A sliding bar picks nails from a track. At each end a small air cylinder pushes it, 20 mm to and fro, and this piece holds the cylinder outside the machine's side plate. 24 a year.

From the bar's centre line, where it comes out of the side plate:
- The bar passes through a window 33 mm wide and 6 mm high; nothing may cover it.
- At its outermost point the bar's pin is 30.3 mm outside the plate. The cylinder's rod pin is then 45 mm in front of the cylinder's mounting face.
- The cylinder has an M16 × 1.5 threaded nose and a nut 24 mm across flats.
- It pushes with 121 N along the bar's line.
- The side plate is 8 mm steel and can be tapped anywhere below the window.

The cylinder's face must stand 30.3 + 45 = 75.3 mm from the side plate, in line with the bar. A Z-shaped strip of 3 mm S235 does that: a foot on the plate, a shelf outward and a flange up for the cylinder. It is laser cut, folded twice and zinc plated.

The shelf lies 26 mm below the bar's line, so the bar and rod pass over it and the 24 mm nut can be turned. The flange has a 16.5 mm hole for the nose. The foot starts under the window and takes two M5 screws, 22 mm apart and 48 mm below the line.

At the screws the push bends the foot with 121 × 48 = 5,800 N·mm. The 44 mm strip, less its two 5.5 mm holes, sees 114 MPa there, half of what the steel bears.

CAD program (build123d, mm):

```python
"""Picker bracket."""

from functools import cache
from build123d import *

SHEET = 3.04
PLATE_5 = 4.76
PLATE_8 = 7.94
CLEAR = {3: 3.4, 4: 4.5, 5: 5.5, 6: 6.6, 8: 9, 10: 11, 12: 13.5, 16: 17.5}  # ISO 273 medium


def grid(us, vs):
    return [(u, v) for u in us for v in vs]


def both(size):
    return (-size, size)


BUSH = (21, 27, 3)
HOPPER = (580, 420, 180)
BOSS = (40, 30)
BOSS_FACE = HOPPER[0] / 2 + PLATE_5 + BOSS[1]
CHEEK_X = BOSS_FACE + 1 + BUSH[2]
PICKER = (730, 32)
PICKER_STROKE = 20
PICKER_PIN = 8
PICKER_FORK = 45
PICKER_BRACKET_SCREWS = grid(both(11), [-48])
PICKER_BRACKET = (PICKER[0] / 2 - PICKER_PIN + PICKER_STROKE / 2 + PICKER_FORK - CHEEK_X - PLATE_8 - SHEET, 44, 26)
X, Y, Z, CUT = "X", "Y", "Z", Mode.SUBTRACT
ACROSS = {X: Plane.YZ, Y: Plane.XZ, Z: Plane.XY}
THROUGH, MIDDLE = 6000, [(0, 0)]


def span(size):
    return tuple(sorted(size)) if isinstance(size, tuple) else (-size / 2, size / 2)


def outline(corners):
    """A polygon; a third number rounds that corner."""
    with BuildSketch(mode=Mode.PRIVATE) as shape:
        turn = sum(a[0] * b[1] - a[1] * b[0] for a, b in zip(corners, corners[1:] + corners[:1]))
        Polygon(*[c[:2] for c in corners[::1 if turn > 0 else -1]], align=None)
        for c in corners:
            if len(c) > 2 and c[2]:
                fillet(shape.vertices().sort_by_distance(c[:2])[0], c[2])
    return shape.sketch


def folded(path, t, r=None):
    """The section of a bent sheet, with an inside radius of 1.25 t if none is given; the metal lies left of the path."""
    ways = [(Vector(b) - Vector(a)).normalized() for a, b in zip(path, path[1:])]
    near, far, r = [], [], r or 1.25 * t
    for p, a, b in zip(path, ways[:1] + ways, ways + ways[-1:]):
        turn = round(a.cross(b).Z, 6)
        out = Vector(0, 0, t).cross(a + b) / (1 + a.dot(b))
        near.append((*p, turn and (r if turn < 0 else r + t)))
        far.append((p[0] + out.X, p[1] + out.Y, turn and (r + t if turn < 0 else r)))
    return outline(near + far[::-1])


def prism(sketch, axis, along, mode=Mode.ADD):
    low, high = span(along)
    plane = ACROSS[axis].offset(-high if axis == Y else low)
    extrude(plane * sketch, amount=high - low, dir=plane.z_dir, mode=mode)


def rounds(d, axis, along, at=MIDDLE, mode=Mode.ADD):
    with BuildSketch(mode=Mode.PRIVATE) as shape:
        with Locations(*at):
            Circle(d / 2)
    prism(shape.sketch, axis, along, mode)


def holes(d, axis, at=MIDDLE, along=THROUGH):
    rounds(d, axis, along, at, CUT)


def clear(size, axis, at=MIDDLE, along=THROUGH):
    holes(CLEAR[size], axis, at, along)


@cache
def make_picker_bracket():
    reach, wide, drop = PICKER_BRACKET
    with BuildPart() as bracket:
        prism(folded([(reach, 16), (reach, -drop), (0, -drop), (0, -drop - 32)], SHEET), Y, wide)
        holes(16.5, X)
        clear(5, X, PICKER_BRACKET_SCREWS)
    return bracket.part


result = make_picker_bracket()
```
